- Last gear of a small gearbox that moves an android's neck; its nose turns an overload clutch.
- Datum: its axis; z = 0 is the underside of the spindle's collar.
- Driven by a 10-tooth pinion, module 0.8, 20°, shifted by +0.4, at a centre distance of 20, from z = -0.4 to 5.3.
- Another gear turns on the same axis and ends at z = -0.1.
- A 3 mm steel spindle runs through it, with a collar 5 across from z = 0 to 1.2.
- The lid's underside is at z = 5.4. Its bearing, 9.15 across and narrowing by 0.6° a side, reaches to z = 12.4.
- The clutch's hub starts at z = 12.6. Its socket is 7 deep, 8.65 round and 6.05 across two flats at its mouth, and narrows by 0.6° a side.
- The clutch's spring squeezes it between collar and hub with 60 N.
- Torque up to 0.7 N m, 28 rpm, to and fro.
- The case leaves a radius of 17.5.
- 120,000 a year.

Gear, journal and drive nose are one acetal moulding, so no joint between them can work loose. Acetal runs dry on the steel spindle and in a plastic lid.

Centre distance and pinion ask for 40 teeth with a shift of -0.4: 33 mm across the tips, inside the case. The face is 5 mm wide. At 0.7 N m a tooth carries 0.7 / 0.016 = 44 N. The teeth are thinned by 0.14 modules, which gives the pair its backlash without weakening the small pinion.

The wheel is cored 2.5 deep from below, to keep its sections even. A counterbore, 5.2 across and 1.2 deep, takes the spindle's collar. A thrust ring 11 across stands 0.1 under the lid.

The journal is 9 mm and narrows as its bearing does, so the fit holds along its length. Beyond it the nose is 8.6 round with two flats 6 apart, 7 long. The spindle's bore is 3.05 at the collar and widens toward the nose, so that its long core pin pulls free.

The part in build123d (millimetres):

```python
"""Neck output gear."""

import math
from dataclasses import dataclass
from functools import cache
from build123d import *

FINE_DRAFT = 0.6
PRESS, PRESS_STRAIN = 0.04, 0.013  # most interference of smooth steel in plastic, and as a share of the diameter
PLAY = 0.2
END_PLAY = 0.2
SMALL, LARGE = 2.2, 2.9
PILOT = {SMALL: 1.75, LARGE: 2.3}
HEAD_D = {SMALL: 4.2, LARGE: 5.5}
PINION_TEETH, WHEEL_TEETH, SHIFT, PRESSURE_ANGLE, BACKLASH = 10, 40, 0.4, 20, 0.14  # shift and backlash in modules
GEAR_GAP = 0.4
STANDOFF, PLATE = 3, 2  # a gearbox's lid stands this far off the plate that carries it; its journal passes through that plate
SHAFT_FLAT = 0.5
POT_ROTOR, SPINDLE_COLLAR = 4.6, (5, 1.2)  # diameter of a hollow shaft; diameter and height of the collar under a neck output gear
JOURNAL_PLAY, PILOT_PLAY = 0.15, 0.05  # on the diameter: the most of an output in its lid; of gears on pins, motors and spindles
CHOP_VOLTS = 0.2  # a bridge holds its motor's current where the shunt drops this much


@dataclass(frozen=True)
class Motor:
    """A flat-sided brushed can motor."""

    name: str
    d: float
    flats: float
    body: float
    tabs: float
    shaft: float
    shaft_l: float
    boss: float
    boss_h: float
    grams: float
    rpm: float  # under load, with what bridge and shunt leave of 6 V
    torque: float  # N m at best efficiency
    amps: float  # at that torque
    idle: float  # amps without load
    shunt: float  # ohms; with it a blocked motor stays under the torque at which its clutch gives

    limit = property(lambda m: round(CHOP_VOLTS / m.shunt, 3))
    peak = property(lambda m: m.torque * (m.limit - m.idle) / (m.amps - m.idle))


@dataclass(frozen=True)
class Gearbox:
    """Output and potentiometer lie on z, the gear pin and the motor one and two centre distances along x."""

    name: str
    motor: Motor
    module: float
    face: float
    last_face: float  # width of the output's teeth
    wall: float
    ear: float  # thickness of the case's flange
    pin: float
    pin_l: float
    journal: float
    flats: float  # across the output's two flats
    nose: float  # length of those flats
    screw: float
    spindle: bool = False  # a steel spindle bears the output in the case's floor, and turns a hollow potentiometer under it

    centres = property(lambda g: g.module * (PINION_TEETH + WHEEL_TEETH) / 2)
    storey = property(lambda g: g.face + GEAR_GAP)
    last_stage = property(lambda g: GEAR_GAP + 3 * g.storey)
    rim = property(lambda g: g.last_stage + g.last_face + GEAR_GAP)
    clusters = property(lambda g: 3 if g.spindle else 2)  # without a clutch on a spindle, the third is a slip gear
    lid_top = property(lambda g: g.rim + g.wall)
    shoulder = property(lambda g: g.lid_top + STANDOFF + PLATE + END_PLAY)
    journal_play = property(lambda g: min(JOURNAL_PLAY, 0.3 * g.module))  # leaves the finest last stage a contact ratio of 1.2
    room_r = property(lambda g: g.module * (WHEEL_TEETH / 2 + 1) + 0.8)
    room_end = property(lambda g: 2 * g.centres + g.motor.flats / 2 + 0.9)
    well = property(lambda g: -g.motor.boss_h - g.motor.body)
    corner = property(lambda g: (g.room_r + g.wall + HEAD_D[g.screw] / 2 + 0.8) / math.sqrt(2))
    far = property(lambda g: g.room_end + g.wall + HEAD_D[g.screw] / 2 + 0.6)
    lid_screws = property(lambda g: ((-g.corner, g.corner), (g.far, -g.corner / 2)))
    mounts = property(lambda g: ((-g.corner, -g.corner), (g.far, g.corner / 2)))
    tag_x = property(lambda g: (POT_ROTOR / 2 + 1) * g.spindle)
    tag_y = property(lambda g: g.motor.d / 3)
    ease = property(lambda g: PILOT_PLAY - g.well * math.tan(math.radians(FINE_DRAFT)))  # beside the motor at the well's mouth
    pot_top = property(lambda g: -g.wall * g.spindle)


MOTOR_280 = Motor("toy can motor 24 x 18 x 31, 6 V, 9500 rpm, knurled shaft", 24.2, 18.3, 30.8, 3.5, 2, 10, 8, 2, 41.5,
    rpm=7100, torque=0.002, amps=0.52, idle=0.12, shunt=0.24)
NECK_BOX = Gearbox("Neck", MOTOR_280, module=0.8, face=5, last_face=5, wall=2, ear=1.6, pin=3, pin_l=28, journal=9, flats=6, nose=7,
    screw=LARGE, spindle=True)


def level(z):
    """Sketch plane with x, y as drawn; it faces up."""
    return Plane.XY.offset(z)


def tight(d):
    """The hole that a steel pin is pressed into."""
    return round(d - min(PRESS, PRESS_STRAIN * d), 2)


def stride(centre, radius, angle):
    """The point at this distance and angle from the centre."""
    return centre[0] + radius * math.cos(math.radians(angle)), centre[1] + radius * math.sin(math.radians(angle))


def prism(sketch, plane, start, end, taper=0):
    """The sketch drawn from plane(start) to plane(end), narrowing by the taper."""
    amount = (plane(end).origin - plane(start).origin).dot(plane(0).z_dir)
    with BuildPart() as solid:
        extrude(sketch, abs(amount))
        if taper:
            draft([face for face in solid.faces() if abs(face.normal_at().Z) < 0.5], Plane.XY, taper)
        if amount < 0:
            mirror(about=Plane.XY, mode=Mode.REPLACE)
    return solid.part.moved(plane(start).location)


def pad(sketch, plane, start, end, taper=0):
    add(prism(sketch, plane, start, end, taper))


def pocket(sketch, plane, start, end, taper=0):
    add(prism(sketch, plane, start, end, taper), mode=Mode.SUBTRACT)


def pegs(spots, diameter, plane, start, end, taper=0):
    """Round pins from plane(start) to plane(end); a negative taper widens them."""
    way = plane(end).origin - plane(start).origin
    tip = diameter / 2 - way.length * math.tan(math.radians(taper))
    roots = [Plane(plane(start).from_local_coords(tuple(spot)), z_dir=way) for spot in spots]
    return [Solid.make_cone(diameter / 2, tip, way.length, root) if taper else Solid.make_cylinder(tip, way.length, root) for root in roots]


def bosses(spots, diameter, plane, start, end, taper=0):
    add(pegs(spots, diameter, plane, start, end, taper))


def holes(spots, diameter, plane, start, end, taper=0):
    add(pegs(spots, diameter, plane, start, end, taper), mode=Mode.SUBTRACT)


def two_flats(g, play=0, centre=(0, 0), turn=0):
    """Section of a gearbox's output."""
    with BuildSketch() as sketch, Locations(centre):
        Circle((g.journal - 0.4 + play) / 2)
        Rectangle(2 * g.journal, g.flats + play, rotation=turn, mode=Mode.INTERSECT)
    return sketch.sketch


def one_flat(d, depth, grow=0):
    """A circle with a flat on its -x side."""
    with BuildSketch() as sketch:
        Circle(d / 2 + grow)
        split(bisect_by=Plane.YZ.offset(depth - d / 2 - grow))
    return sketch.sketch


@cache
def spur(module, teeth, shift=0, phase=0, backlash=0):
    """Outline of an involute spur gear; phase turns it by that part of a pitch, and backlash thins its teeth."""
    pitch_r, angle = module * teeth / 2, math.radians(PRESSURE_ANGLE)
    base, root, tip = pitch_r * math.cos(angle), pitch_r + module * (shift - 1.25), pitch_r + module * (shift + 1)
    thickness = module * (math.pi / 2 + 2 * shift * math.tan(angle) - backlash)
    foot = max(base, root)

    def half(r):
        roll = math.acos(base / max(r, base))
        return math.degrees(thickness / 2 / pitch_r + math.tan(angle) - angle - math.tan(roll) + roll)

    edges = []
    for k in range(teeth):
        middle = 360 * (k + phase) / teeth
        rise, fall = ([stride((0, 0), r, middle + way * half(r)) for r in (root, foot, 0.55 * foot + 0.45 * tip, tip)] for way in (-1, 1))
        edges += [Edge.make_three_point_arc(*rise[1:]), Edge.make_line(rise[3], fall[3]), Edge.make_three_point_arc(*fall[:0:-1])]
        edges += [Edge.make_line(*rise[:2]), Edge.make_line(fall[1], fall[0])] if foot > root else []
        edges.append(Edge.make_line(fall[0], stride((0, 0), root, middle + 360 / teeth - half(root))))
    return Face(Wire(edges))


def wheel(g, face, hub=0):
    """The 40-tooth wheel. It takes all the backlash, which leaves the pinions' tips 0.29 modules wide; a wide one is cored from below."""
    pad(spur(g.module, WHEEL_TEETH, -SHIFT, 0.5, BACKLASH), level, 0, face)
    if face > 3:
        with BuildSketch() as recess:
            Circle(g.module * (WHEEL_TEETH / 2 - 4.5))
            Circle(hub / 2, mode=Mode.SUBTRACT)
        pocket(recess.sketch, level, 0, face / 2)


@cache
def make_output_gear(g):
    """Its two flats turn the clutch's hub. It runs on the spindle, or is pressed on the potentiometer's D shaft, so that no motion is lost."""
    shoulder, socket = g.shoulder - g.last_stage, g.last_face + g.wall + 0.9
    with BuildPart() as gear:
        wheel(g, g.last_face, g.journal - 1)
        bosses([(0, 0)], g.journal + 2, level, g.last_face, g.last_face + GEAR_GAP - 0.1)  # thrust collar under the lid
        bosses([(0, 0)], g.journal, level, g.last_face, shoulder, FINE_DRAFT)
        pad(two_flats(g), level, shoulder, shoulder + g.nose, FINE_DRAFT)
        if g.spindle:
            holes([(0, 0)], g.pin + PILOT_PLAY, level, SPINDLE_COLLAR[1], shoulder + g.nose, -FINE_DRAFT)
            holes([(0, 0)], SPINDLE_COLLAR[0] + PLAY, level, 0, SPINDLE_COLLAR[1])
        else:
            pocket(one_flat(tight(g.pin), SHAFT_FLAT), level, 0, socket)
            holes([(0, 0)], PILOT[g.screw], level, shoulder + g.nose, socket + 1, FINE_DRAFT)
    return gear.part


result = make_output_gear(NECK_BOX)
```
